This removable panel closes a rinse dryer's face round the bowl, and the shut door rests on it. Datum: bowl axis on the outer face, x right, y up.

- Bowl mouth: 286 diameter, sways 1 mm.
- Door studs: 12 diameter with 20 mm collars, at (±170, 84), pressing up to 39 N each. When warm, the door grows 2 mm to the right.
- Door arms: 3 thick, inner faces at x = ±209, sweeping from y = 60 down to −360.
- Side jambs at ±213.6; top rail ends at 184.5; two hooks at the foot, floor at −474, grip 8 mm.
- Screw points: M4 at (±66, 177.5), (±198, 177.5); M5 at (±198, 76), (±198, 124). Sensor M4 at (42, 153). Lock M4 at (−182, 104), (−158, 130).
- 200 N pull on the lock. Wet, acid traces. 150 a year.

One routed sheet of 9.5 mm polypropylene does this: acid-proof, and thick enough to sink the M5 heads flush. It is 426 mm wide between the jambs.

Below y = 66 it narrows to 414, so that each arm runs in a slit with 2 mm on its inner side when cold. The slit's end is 6 mm above the arm. At 30 K warmer, each edge grows 0.9 mm toward its arm, which leaves about 1 mm. At 416 wide only 0.1 mm would be left, too little for a routed edge: the arm could rub.

The bowl's hole is 291 mm, 2.5 mm clear all round for the sway. The left stud's hole is 13 mm and locates the door. The right one is a slot, 17 × 13, which gives 2.5 mm each way for the door's growth. The collars still bear on the rim of both.

The 200 N pull comes on the lock at the left, so the two M5 screws on that side sit close to it. The foot ends at −470 and is only hooked in. That leaves 4 mm below it, for about 3 mm of growth over 654 mm at 30 K. All screws are countersunk for wiping.

The part in OpenSCAD (millimetres):

```openscad
// Face panel.

$fn = 96;

PANEL = 9.5;  // 3/8 in polypropylene
CLEAR = [[3, 3.4], [4, 4.5], [5, 5.5], [6, 6.6], [8, 9]];  // clearance holes
ROUTED_R = 3.5;  // inside corners of routed panels
FACE_W = 426;
FACE_TOP = 184;
FACE_BOTTOM = -470;
FACE_HOLE = 291;
SLIT_W = 6;  // the warm panel grows 0.9 toward each arm
SLIT_TOP = 66;
FACE_SCREWS = [for (k = [-1.5, -0.5, 0.5, 1.5]) [132 * k, 177.5]];
BATTEN_U = 198;
BATTEN_VS = [76, 124];
BATTEN_SCREWS = [for (s = [-1, 1], v = BATTEN_VS) [s * BATTEN_U, v]];
DOOR_SENSOR_AT = [42, 153];
DOOR_STUDS = [for (s = [-1, 1]) [s * 170, 84]];
STUD_D = 12;
STUD_PLAY = 1;
STUD_SLOT = 17;
LOCK_SCREWS = [[-12, 20], [12, 46]];
lock_screws = [for (p = LOCK_SCREWS) DOOR_STUDS[0] + p];
eps = 0.01;

module drill(d, depth, mouths) {
    for (p = mouths)
        translate([p[0], p[1], -depth - eps])
            cylinder(h = depth + 2 * eps, d = d);
}

// Clearance holes for ISO 10642 heads.
module countersink(size, depth, mouths) {
    drill(lookup(size, CLEAR), depth, mouths);
    for (p = mouths)
        translate([p[0], p[1], -0.62 * size])
            cylinder(h = 0.62 * size + eps, r1 = size / 2, r2 = 1.12 * size + eps);
}

// A slot with round ends, along x.
module slot(wide, high) {
    hull()
        for (s = [-1, 1])
            translate([s * (wide - high) / 2, 0])
                circle(d = high);
}

module outline() {
    half = [
        [FACE_W / 2 - SLIT_W, FACE_BOTTOM],
        [FACE_W / 2 - SLIT_W, SLIT_TOP],
        [FACE_W / 2, SLIT_TOP],
        [FACE_W / 2, FACE_TOP]
    ];  // the door's arms run beside it
    offset(r = -ROUTED_R)
        offset(delta = ROUTED_R)
            polygon(concat(half, [for (i = [3:-1:0]) [-half[i][0], half[i][1]]]));
}

difference() {
    translate([0, 0, -PANEL])
        linear_extrude(PANEL)
            outline();
    drill(FACE_HOLE, PANEL, [[0, 0]], $fn = 360);
    countersink(4, PANEL, concat(FACE_SCREWS, [DOOR_SENSOR_AT], lock_screws));
    countersink(5, PANEL, BATTEN_SCREWS);
    drill(STUD_D + STUD_PLAY, PANEL, [DOOR_STUDS[0]]);
    translate([DOOR_STUDS[1][0], DOOR_STUDS[1][1], -PANEL - eps])
        linear_extrude(PANEL + 2 * eps)
            slot(STUD_SLOT, STUD_D + STUD_PLAY);
}
```
